In a robot joint, a crossed-roller bearing's inner ring must be clamped to the output flange, and the reducer's cup centred in it. One ring should do both; we need 200 a year.

Datum: the inner ring's rear face, forward positive. The inner ring is 35.00 in bore, 47.4 outside and 10 wide. The flange's hub fills its bore from the front down to 2.5. From behind comes the cup's boss, 31 across, whose face stops at 0. Through the boss stands a clamp's spigot, 14.99 across, up to 2.3; it carries the cup and must run true to the bearing within hundredths.

Six M4 screws on a 22 circle, the first at 0 degrees, pull flange and clamp together. Three 4 mm pins on the same circle, at 30, 150 and 270 degrees, carry up to 107 N m from boss to flange. The cup's thin floor, 2 mm behind the boss's face, must stay free.

The ring lies between flange and boss, and its two fits decide how true the reducer runs. I turn it from 42CrMo4 and grind it: hard enough to keep its faces under six M4 screws, and it finishes to hundredths.

Its disc is 2.5 mm thick and fills the gap up to the hub. Outside it measures 34.99 in the 35.00 bearing, and its bore is 15.00 on the 14.99 spigot, so each fit has 0.01 of play.

Behind the disc a lip, 40 mm across and 1.5 thick, reaches 2.5 mm under the inner ring and draws it against the flange. The face is ground to suit each bearing, so that the lip nips by 0.02 before the disc is tight. Inside the lip a recess of 31.3 clears the boss, and 0.5 mm remains to the cup's floor.

Six 4.5 mm holes and three of 4.0 pass screws and pins, with 1.4 mm of steel between neighbours.

CAD program (OpenSCAD, mm):

```openscad
// Large keeper ring.

$fn = 96;

roller = [35, 60, 10];     // crossed-roller bearing: bore, outside, width
boss = [15, 31];           // on the flexspline's floor: bore, outside
cup_screw = [4, 20, 22];   // thread, length, bolt circle
pin = [4, 10];             // diameter and length of the pins that carry the torque

clear = 4.5;               // for the M4 cup screws
lead_in = 0.3;
pilot_play = 0.01;         // H5 on h5, ground: across the diameter, of the disc in the bearing and of the clamp's spigot in the bore
keeper_t = 2.5;
keeper_lip = [2.5, 1.5];
screws_round = 6;
eps = 0.2;

top = -roller[2];
hub_end = top + keeper_t;  // of the output flange


module round_about(circle, start = 0, count = screws_round) {
    for (k = [0 : count - 1])
        rotate([0, 0, start + 360 * k / count])
            translate([circle / 2, 0, 0])
                children();
}


module keeper_profile() {
    bore = boss[0] / 2;
    recess = boss[1] / 2 + 0.15;
    seat = (roller[0] - pilot_play) / 2;
    lip = roller[0] / 2 + keeper_lip[0];
    back = top - keeper_lip[1];
    c = lead_in;

    polygon([
        [bore, top + c], [bore + c, top],
        [recess, top],
        [recess, back + c], [recess + c, back],
        [lip - c, back], [lip, back + c],
        [lip, top],
        [seat, top],
        [seat, hub_end - c], [seat - c, hub_end],
        [bore + c, hub_end], [bore, hub_end - c]
    ]);
}


module boss_hole(d) {
    translate([0, 0, top - eps])
        cylinder(d = d, h = keeper_t + 2 * eps);
}


module keeper_holes() {
    round_about(cup_screw[2])
        boss_hole(clear);

    // Three spring pins share the peak torque with the screws' friction.
    round_about(cup_screw[2], 30, 3)
        boss_hole(pin[0]);
}


// Its lip holds the roller bearing's inner ring, and its bore centres the cup clamp in that ring.
// Its front face is ground to suit, so that the lip nips by 0.02.
// z = 0 is the inner ring's front face, so the brief's datum, its rear face, lies at z = -10.
module keeper() {
    difference() {
        rotate_extrude()
            keeper_profile();
        keeper_holes();
    }
}


keeper();
```
